Inside an underwater camera, two circuit boards and the image sensor need a backbone that is built up on the rear cap before the housing closes. The boards give off 12 W, which has to reach the cap and the sea.

Datum: the cap's inner face, on the camera's axis.
- Cap: two M3 threads, 26 mm left and right, 9.5 mm up, 7 mm deep. Its pocket is 66 mm across for the first 18 mm; the bore beyond is 77 mm.
- Connectors in the cap: four, 11.1 mm across, their ends flush with its inner face; two are 12 mm left and right, 20 mm up, and two 23 mm left and right, 1 mm down. An M8 depth sensor, 1 mm below the axis, stands 2 mm out of the face.
- Sensor disc: rear face at 142.6 mm; two M3 screws come through it, 8 mm left and right, 9.5 mm up, and reach 7.5 mm in.
- Boards: 54 × 104 mm, one above and one below, on M3 pillars with 4 mm studs, 17 mm left and right, at 32.6, 83.1 and 128.6 mm. The pillars are 7 mm high, and the boards' hot modules press on the tray through soft thermal pads.
- Dry air; 3 g landings.
- 20 a year.

Heat decides the section. A solid 6061 bar 42 mm wide and 10 mm thick, over the 80 mm from the boards' middle to the cap, has 0.08/(167 × 0.00042) = 1.1 K/W, so 12 W warms it by about 14 K. A thin folded sheet would run several times hotter.

The outline is laser-cut from 10 mm plate, then both ends are faced square, because the rear one has to pass the heat into the cap. There the tray widens to 58 mm in two ears, which just fit the 66 mm pocket. They are only 6 mm long, so M3 × 12 screws pass through and fill 6 mm of the cap's thread.

Six M3 threads go right through. Pillars for both boards share them, since two 4 mm studs fit into 10 mm. Two more M3 threads in the nose, 9 mm deep, hold the sensor disc.

The model, in build123d:

```python
"""Camera tray. A solid spine with a board on each side. It leads their 12 W to the cap at 1.1 K/W, and so into the sea; its nose carries the sensor disc.

The origin is level with the boards' middle, 80.6 from the cap's inner face, on the tray's underside, 4.5 above the camera's axis. y points to the cap, z up.
"""

from build123d import *

DOWN = (Align.CENTER, Align.CENTER, Align.MAX)


def both_sides(points):
    return [(side * x, y) for side in (1, -1) for x, y in points]


PITCH = {2: 0.4, 2.5: 0.45, 3: 0.5, 4: 0.7, 5: 0.8, 6: 1, 8: 1.25}
TAP_DRILL = {2: 1.6, 2.5: 2.05, 3: 2.5, 4: 3.3, 5: 4.2, 6: 5, 8: 6.8}
CLEARANCE = {2: 2.2, 2.5: 2.9, 3: 3.4, 4: 4.5, 5: 5.5, 6: 6.6, 8: 8.5}
PILOT_PITCHES = 3  # a blind tapping hole goes this far past its thread
CAMERA_L = 241.6
CAMERA_FLANGE = 12
CAMERA_BACK = CAMERA_FLANGE - CAMERA_L
TRAY_T, TRAY_Y, TRAY_W, TRAY_FRONT, TRAY_EARS, TRAY_EAR_L, TRAY_THREAD = 10, 4.5, 42, 87, 58, 6, 9  # it butts on the cap between the connectors
TRAY_FOOT_SCREWS, TRAY_NOSE_SCREWS = (both_sides([(x, TRAY_Y + TRAY_T / 2)]) for x in (26, 8))
BOARD_Z = -149
BOARD_HOLES = both_sides([(17, 48), (17, -2.5), (17, -48)])  # the middle pair holds the boards flat against their pads
TRAY_REAR, TRAY_NOSE = BOARD_Z - CAMERA_BACK, BOARD_Z + TRAY_FRONT


def bore(plane, spots, diameter, depth):
    with Locations(plane), Locations(*spots):
        Cylinder(diameter / 2, depth, align=DOWN, mode=Mode.SUBTRACT)


def pilot_depth(size, thread):
    return thread + PILOT_PITCHES * PITCH[size]


def tap(plane, spots, size, thread):
    bore(plane, spots, size, thread)
    bore(plane, spots, TAP_DRILL[size], pilot_depth(size, thread))


def top(z):
    return Plane.XY.offset(z)


def upper_face(y):
    """Looks up y; spots are (x, -z)."""
    return Plane(origin=(0, y, 0), x_dir=(1, 0, 0), z_dir=(0, 1, 0))


def tray_outline(allowance=0):
    """About the boards' middle; y points to the cap."""
    with BuildSketch() as outline, Locations((0, TRAY_REAR + allowance)):
        Rectangle(TRAY_W, TRAY_REAR - TRAY_NOSE + 2 * allowance, align=(Align.CENTER, Align.MAX))
        Rectangle(TRAY_EARS, TRAY_EAR_L + allowance, align=(Align.CENTER, Align.MAX))
    return outline.sketch


with BuildPart() as tray:
    extrude(tray_outline(), TRAY_T)
    bore(top(TRAY_T), BOARD_HOLES, 3, TRAY_T)
    bore(upper_face(TRAY_REAR), [(x, TRAY_Y - y) for x, y in TRAY_FOOT_SCREWS], CLEARANCE[3], TRAY_EAR_L)
    tap(Plane.XZ.offset(-TRAY_NOSE), [(x, y - TRAY_Y) for x, y in TRAY_NOSE_SCREWS], 3, TRAY_THREAD)

result = tray.part
```
